- A sliding ring that keeps the moving nut of an electric cylinder off the wall of its tube. Each cylinder has two, so 360 a year.
- Groove in the aluminium nut carrier: floor 27.8 mm, width 6.2 mm, between lands of 30 mm. The carrier is one piece, so the ring has to pass over a land.
- Tube: anodised aluminium, 31 mm bore.
- Motion: 150 mm strokes at up to 250 mm/s, greased. Side load is under 50 N by estimate.
- The carrier nearly fills the tube, and up to 160 cm³/s of air must get past it.
- Metal must never touch the bore.

Acetal slides well on greased aluminium and bends without cracking, and this ring needs both. It's turned from tube to 30.8 outside, 27.8 inside and 6 wide. That gives 0.2 mm of play in the tube and 0.2 in the groove, while the carrier's lands stay 0.4 mm below the ring's surface.

A closed ring couldn't get over the 30 mm land. A 4 mm slit lets it spring open. With a 1.5 mm wall the bending strain is about 0.75 × (1/14.65 − 1/15.75) = 0.4%, so it closes again in the groove.

The slit is wider than snapping in requires because it's also the airway. Above the carrier's lands it opens 4 × 0.5 = 2 mm², and the play round the ring adds about 9 mm², so the air passes at roughly 14 m/s. Edges are broken by 0.3 mm, so the ring rides over grease and doesn't scrape it off.

The model, in CadQuery:

```python
"""Guide ring."""

import cadquery as cq

EDGE = 0.3
RING_D, RING_WALL, RING_W, RING_GAP = 30.8, 1.5, 6, 4  # the gap lets the air past

ring = (
    cq.Workplane("XY")
    .circle(RING_D / 2)
    .circle(RING_D / 2 - RING_WALL)
    .extrude(RING_W)
    .edges("%CIRCLE")
    .chamfer(EDGE)
)
gap = cq.Workplane("XY").box(RING_GAP, RING_D, RING_W, centered=(True, False, False))

result = ring.cut(gap)
```
